- Clamps a cable's braided screen and passes the cable's pull into a plug housing.
- Datum: the housing's rear wall, on the cable axis; lengths run forward from it.
- Under the braid lies a stainless ferrule, 3.9 mm outside, from 0 to 3.4 mm. The braid over it measures 4.2 mm.
- The housing's seat is 5.1 mm in diameter and 3.5 mm long. The rear wall has a 4.2 mm hole for the jacket.
- A rubber gasket takes the seat from 2.65 mm forward.
- Pull: 90 N toward the rear wall.
- Must conduct to a tinned copper braid for the cable's life, indoors, 0 to 70 °C.
- Fitted over the braid from the cable's end.
- 600,000 a year.

The ring has to slide on loosely and then stay closed, so it is soft copper over the hard ferrule: copper takes the crimp and springs back little. Tin plating matches the braid.

It is cut from tube, which wastes little and needs no shaping tool beyond the crimp die. As crimped it measures 5.0 mm outside and 4.2 mm inside, and drops into the seat with 0.1 mm play. Its length of 2.5 mm leaves the gasket its place.

The 0.4 mm wall is also the shoulder that takes the pull. Its end face has 5.8 mm², so 90 N presses on the housing at 16 MPa. How firmly the crimp grips the braid is to be shown by a pull test.

The model, in CadQuery:

```python
"""Crimp ring. As crimped on the braid"""

import cadquery as cq

BRAID_D = 4.2
CRIMP_D = 5
CRIMP_L = 2.5
outside = CRIMP_D
bore = BRAID_D
long = CRIMP_L

result = cq.Workplane("XY").circle(outside / 2).circle(bore / 2).extrude(long)
```
